- Takes the drive of a machine bridge from a belt to a rack pinion, and passes part of it on to a second belt.
- Datum: z = 0 at the inner face of an end plate, positive outward.
- Two ball bearings, 20 x 42 x 12 mm: from z = -11 to 1 and from -84.5 to -72.5. They go on from the two ends.
- Two pulleys, bore 19 mm: from z = 19 to 58 and from 59 to 93.
- Pinion, bore 19 mm: from z = -169 to -135, with its teeth in the innermost 20 mm.
- Keys 6 x 6 x 22 mm, centred at z = 73, 33 and -155.
- Torque: 19 N m rated, 57 N m peak. If the other end of the bridge lags, this pinion alone pushes 1,900 N at 30 mm radius.
- Indoors, oily dust. Yearly: 60.

The pinion overhangs its bearing, and that decides the material. With 1,900 N at the teeth the resultant is 1,900 / cos 20° = 2,020 N. It acts 72.5 mm from the step beside the inner bearing: 2,020 x 72.5 / 671 = 218 N/mm² of bending. The torque of 57 N m passes through the same section and adds 57,000 / 1,342 = 42 N/mm² of shear; together they count as √(218² + 3 x 42²) = 230 N/mm². Mild steel of this thickness yields at 225, so it would stay bent. Normalised C45 has about 305, so the shaft is turned from C45 and blackened.

It is 262 mm long and turned from both ends. The middle is 24 mm thick and its two shoulders set the bearings' distance. The bearing seats are 20.012 mm for tight inner rings. Beyond them both ends are 18.98 mm, so the bearings slide on freely and the pulleys and pinion follow.

Three key seats, 3.5 mm deep, are milled on the same side, in one clamping.

The part in OpenSCAD (millimetres):

```openscad
// Front pinion shaft.

$fn = 96;

SHEET_3 = 3.04;
MAIN_TUBE = [100, 100, 5];
MAIN_Y = 173;
MAIN_FACE = MAIN_Y - MAIN_TUBE[0] / 2;
RAIL_OUT = 32;
RAIL_SHIM = [40, 45, SHEET_3];
RAIL_FACE = MAIN_FACE - RAIL_SHIM[2];
RACK = 20;
RACK_FACE = RAIL_FACE + 8;
TRUCK_OUT = 28;
PILOT = [47, 2.5];
HUB_BORE = 19;
KEY = [6, 6, 22];
FLOAT = 1.5;
CROSS_PULLEY = [40, 8, 20];
INNER_BELT = 19;  // from the end plate's inner face
OUTER_BELT = 59;
BEAM_Y = [-22, 2861];

FRONT_REACH = RAIL_FACE - RAIL_OUT - BEAM_Y[0];
PINION_IN = RAIL_OUT + RACK_FACE - RAIL_FACE + RACK - 1;  // from a rail to the far face of its pinion
BEARING_6004 = [20, 42, 12, 27];
BEARING_BACK = BEARING_6004[2] - PILOT[1];

// Half the section of a round piece about Z, from [diameter, z] corners.
module half_section(steps) {
    polygon([for (s = steps) [s[0] / 2, s[1]]]);
}

// A shaft's end from its tip inward: hub seat, bearing seat, shoulder.
function journal(shoulder, end) =
    let (way = sign(end - shoulder), hub = HUB_BORE - 0.02, seat = BEARING_6004[0] + 0.012)
    [
        [hub - 1.6, end],
        [hub, end - way * 0.8],
        [hub, shoulder + way * 14],
        [seat, shoulder + way * 12.5],
        [seat, shoulder],
        [24, shoulder]
    ];

// Key seats on the +x side of the shaft, to be cut from it.
module keyways(places) {
    translate([HUB_BORE / 2 - 3.5, 0, 0])
        rotate([90, 0, 90])
            linear_extrude(KEY[1])
                for (z = places)
                    hull()
                        for (side = [-1, 1])
                            translate([0, z + side * (KEY[2] - KEY[0]) / 2])
                                circle(d = KEY[0]);
}

function pulley_length(pulley) = pulley[2] + 14;

OUTER_END = OUTER_BELT + pulley_length(CROSS_PULLEY);
FRONT_KEYS = [INNER_BELT + 14, OUTER_BELT + 14];

reach = FRONT_REACH;
end = OUTER_END;
keys = FRONT_KEYS;

outer = journal(-BEARING_BACK - FLOAT, end);
inner = journal(TRUCK_OUT - reach + BEARING_BACK, -reach - PINION_IN);

difference() {
    rotate_extrude()
        half_section(concat(
            [[0, end]],
            outer,
            [for (i = [len(inner) - 1 : -1 : 0]) inner[i]],
            [[0, inner[0][1]]]
        ));
    keyways(concat(keys, [inner[0][1] + 14]));
}
```
